A small motor drives a side brush through a gear train, and this is the train's first gear, 60,000 a year. The motor has a plain round 2 mm shaft that ends 7 mm from its face, turns at up to 9,500 rpm and gives 5 mN m when stalled. The mating gear is acetal with 49 teeth of module 0.5, cut with a profile shift of -0.3; its axis is 15.5 mm away and its teeth lie 4.2 to 7.2 mm from the motor's face. A plastic floor ends at 2 mm, and another gear begins at 7.5 mm. The chamber is greased and closed for life.

The distance of 15.5 mm leaves 13 teeth. So few would be undercut at 20 degrees, which a shift of at least (17 - 13)/17 = 0.24 avoids. I use +0.3, which also balances the mating gear's shift and keeps the centre distance.

This gear turns fastest and each tooth works most often, so it is brass against the acetal. C360 cuts freely, and the blank is turned from bar before hobbing.

It is 3.7 mm long, from 3.5 to 7.2 mm, so it covers the whole mating face and stays 0.3 mm short of the next gear. The shaft has no flat. I bore the gear 2.02 mm and bond it, which puts no pressing force on the little motor. At stall the bond carries 5 N mm over 22 mm² at 1 mm radius, or 0.2 MPa.

CAD program (build123d, mm):

```python
"""Side pinion: z = 0 is its end toward the motor, 3.5 mm from the motor's face, and +z points away from the motor."""

import math
from build123d import *

SHIFT, BACKLASH = 0.3, 0.12  # profile shift; backlash in modules
SIDE_STAGE = (0.5, 13, 49)  # three like stages


def polar(r, angle, about=(0, 0)):
    return about[0] + r * math.cos(math.radians(angle)), about[1] + r * math.sin(math.radians(angle))


def teeth(module, count, shift, z0, z1):
    """A spur gear, 20 degrees, with a tooth on +x."""
    pitch, pressure = module * count / 2, math.radians(20)
    base, tip, root = pitch * math.cos(pressure), pitch + module * (0.95 + shift), pitch - module * (1.25 - shift)
    involute = lambda a: math.tan(a) - a
    half = lambda r: math.degrees((math.pi / 2 + 2 * shift * math.tan(pressure) - BACKLASH / 2) / count + involute(pressure) - involute(math.acos(min(base / r, 1))))
    foot = base if base > root + 0.05 else root
    flank, edges = [foot, foot + 0.4 * (tip - foot), tip], []
    for k in range(count):
        spot = lambda r, way, tooth=k: Vector(*polar(r, 360 * tooth / count + way * half(r)), z0)
        edges += [Edge.make_three_point_arc(*[spot(r, -1) for r in flank]), Edge.make_line(spot(tip, -1), spot(tip, 1)), Edge.make_three_point_arc(*[spot(r, 1) for r in flank[::-1]])]
        gap = [spot(foot, 1), *([spot(root, 1), spot(root, -1, k + 1)] if foot > root else []), spot(foot, -1, k + 1)]
        edges += [Edge.make_line(a, b) for a, b in zip(gap, gap[1:])]
    return Solid.extrude(Face(Wire(edges)), Vector(0, 0, z1 - z0))


def join(*features):
    add([s for f in features for s in f.solids()])


PINION_L, PINION_BORE = 3.7, 2.02


def pinion(module, count):
    with BuildPart() as gear:
        join(teeth(module, count, SHIFT, 0, PINION_L))
        Hole(PINION_BORE / 2)
    return gear.part


result = pinion(*SIDE_STAGE[:2])
```
